Design the pivot that joins a robot's knee link to a fork at each of its ends. One design serves both forks, 400 a year.

- The link's eye holds a full-complement needle bearing without an inner ring, for a 12 mm shaft, 10 mm wide, in an 11 mm slot.
- Both forks have 11.97 mm bores through both ears.
- Fork A, from its outer face: 7.5 mm ear, slot, 9.5 mm ear. An M4 set screw meets the pivot 23.3 mm in.
- Fork B, from its outer face: a recess 17 mm across and 2.6 mm deep, 7.9 mm of ear, slot, 10.5 mm ear. A plate passes 0.5 mm off that outer face.
- Radial load: 6.6 kN at worst, reversing, while the link swings through 125°.
- It must not work its way out or turn in the fork.

With no inner ring, the needles roll on the pivot itself, so it must be hard and ground. I turn it from 16MnCr5, case-harden it and grind it to 12 mm. The end under the set screw stays soft, so that the screw can bite.

In the 11.97 mm bores it has 0.03 mm of interference, which stops it turning. A head 16 mm across and 2.5 mm high sets its depth. That fits fork B's recess and stays clear of the passing plate.

The shank is 27.5 mm long. In fork A it ends 0.5 mm inside the far face, and in fork B it still has 8.6 mm in the far ear. A 0.6 mm chamfer leads it in.

Taken as a beam between the ears' middles, 19.3 mm apart, with the load at its centre: 6,600 × 19.3 / 4 = 31.8 N m. Over a section modulus of 170 mm³ that is 187 MPa, which the tough core carries.

The part in CadQuery (millimetres):

```python
"""Crank pin, drawn as ground; stock, per side, gives the turned blank. The needles run on its hard shank, whose end stays soft for the set screw to bite. z = 0 is under the head, and the shank runs toward -z."""

import cadquery as cq

LEG_X = 136
LEAD = 0.4  # chamfer on the head's rim
MOUNT_Z = 1.5
PLATE = 8
CHEEK_GAP = 16.5
LINK_PIN = 12
LINK_W = 10
FORK_EAR = 7.5

KNEE_FACE = LEG_X + CHEEK_GAP + PLATE - MOUNT_Z
CRANK_T = KNEE_FACE - LEG_X - LINK_W / 2 - 0.5
CRANK_FORK = CRANK_T + LINK_W + 1 + FORK_EAR  # to fork A's outer face, from 8 mm beyond its far face
stock = 0
diameter = LINK_PIN
length = CRANK_FORK - PLATE - 0.5

result = (
    cq.Workplane("XY")
    .circle((diameter + 4) / 2)
    .extrude(2.5)
    .faces(">Z")
    .edges()
    .chamfer(LEAD)
    .faces("<Z")
    .workplane()
    .circle(diameter / 2 + stock)
    .extrude(length)
    .faces("<Z")
    .edges()
    .chamfer(0.6 + stock)
)
```
